A latch lever of 1.2 mm mild steel swings 35° under a 1 mm steel floor, and this pin joins the two for good. The floor's hole is 4.15 mm; the lever's is 3 mm, with a 90° countersink 0.6 mm deep on its underside, where nothing may stand proud. A wave washer of 4.3 mm bore and 9 mm outside diameter sits on top of the floor and must be held at a height of 0.6 mm, where it presses with 30 N to keep the lever from flopping. If the module jams, a hand on the lever puts about 200 N across the pin. The server room is dry, and 20,000 are made a year.

The washer's height must not depend on how hard the joint is riveted, so the pin has a shoulder. It stands on the lever, and its length is floor plus washer, 1 + 0.6 = 1.6 mm. Riveting then clamps only the lever, and the pin turns with it in the floor.

The shoulder is 4 mm across, which leaves 0.15 mm of play in the floor. The 3 mm tail is spread into the countersink and ends flush. The program draws it so, as riveted; the pin is headed with a straight tail 1.47 mm long, 1.2 mm for the lever's thickness and 0.27 mm for the 1.9 mm³ that the countersink takes around it. At the step between them, 200 N over 7.1 mm² is 28 MPa in shear, which soft steel carries easily. An 8 mm head, 1.2 mm thick, covers most of the washer.

Steps that only grow towards the head suit cold heading, which wastes no metal. C10C wire is ductile enough for that and for spreading the tail. Zinc plating keeps off rust.

The part in OpenSCAD (millimetres):

```openscad
// Pivot rivet. Its shoulder stands on the lever at z = 0, and its tail is spread flush.

$fn = 96;

CORNER_R = 0.5;
SHEET = 1;
LEVER_T = 1.2;
SINK = 0.6;  // depth of the countersinks that staked ends fill
RIVET_TAIL_D = 3;
RIVET_D = 4;
RIVET_HEAD_D = 8;
RIVET_HEAD_H = 1.2;
WASHER_GAP = 0.6;

tail = RIVET_TAIL_D / 2;
head = SHEET + WASHER_GAP;

// Points of an arc about c, from angle a0 to a1
function arc(c, r, a0, a1, n = $fn / 4) =
    [for (i = [0 : n]) let (a = a0 + (a1 - a0) * i / n) c + r * [cos(a), sin(a)]];

rotate_extrude()
    polygon(concat(
        [
            [0, -LEVER_T],
            [tail + SINK, -LEVER_T],
            [tail, SINK - LEVER_T],
            [tail, 0],
            [RIVET_D / 2, 0],
            [RIVET_D / 2, head],
            [RIVET_HEAD_D / 2, head]
        ],
        arc([RIVET_HEAD_D / 2 - CORNER_R, head + RIVET_HEAD_H - CORNER_R], CORNER_R, 0, 90),
        [[0, head + RIVET_HEAD_H]]
    ));
```
